A bench rack for six 1.5 mL tubes needs a foot that stands loose on a lab bench and carries, upright along its middle, a clear acrylic wall 76.2 mm long and 9 mm thick, supplied in lots gauged within 0.1 mm. Measured from the middle of the wall's lower edge, tube tips hang as low as 1.1 mm above it, 10.65 mm to either side, and closing a cap pushes down with 70 N up to 17.2 mm from the wall's mid-plane and 28.7 mm along it, which must neither tip the rack nor break the wall loose. The front has to take a flat label of 70 x 9.5 mm, the whole must go into a carton pocket of 90 x 55 mm, it is wiped with dilute bleach, and 2,000 are needed a year.

The wall is acrylic, so I make the base of cast acrylic sheet too: the two can be solvent-cemented, and no mould has to be paid for. A sawn blank is routed in one set-up.

A groove 9.2 mm wide locates the wall and leaves 0.1 mm for cement on each side. It runs out at both ends, so the cutter leaves no round corners. At 1 mm deep it keeps the upper face 0.1 mm below the lowest tube tip.

The depth of 46 mm puts the edge 23 mm from the middle, 5.8 mm beyond the worst push. The joint sees 70 x 17.2 / (76.2 x 9²/6) = 1.2 MPa if the load spreads along it.

The 12 mm thickness leaves 1.25 mm above and below the label. Corners of 2 mm radius leave 72.2 mm of flat for its 70 mm. The upper edge is broken by 0.3 mm.

The model, in OpenSCAD:

```openscad
// Base. The origin is the middle of its underside; the middle of the wall's lower edge
// comes on the groove's floor, at Z = BASE_T - GROOVE_DEEP = 11.

$fn = 96;

LENGTH = 76.2;
DEPTH = 46;
CORNER_R = 2;
BASE_T = 12;
EDGE_BREAK = 0.3;  // the base's lower edge is only scraped
WALL_T = 9;  // its blanks are gauged into lots within 0.1, and the grooves are cut to suit each lot
GROOVE_DEEP = 1;
BOND_LINE = 0.1;  // cement, each side
GROOVE_W = WALL_T + 2 * BOND_LINE;

eps = 0.01;

module blank() {
    hull()
        for (x = [-1, 1], y = [-1, 1])
            translate([x * (LENGTH / 2 - CORNER_R), y * (DEPTH / 2 - CORNER_R), 0]) {
                cylinder(r = CORNER_R, h = BASE_T - EDGE_BREAK);
                cylinder(r = CORNER_R - EDGE_BREAK, h = BASE_T);
            }
}

module groove() {
    translate([-LENGTH / 2 - eps, -GROOVE_W / 2, BASE_T - GROOVE_DEEP])
        cube([LENGTH + 2 * eps, GROOVE_W, GROOVE_DEEP + eps]);
}

difference() {
    blank();
    groove();
}
```
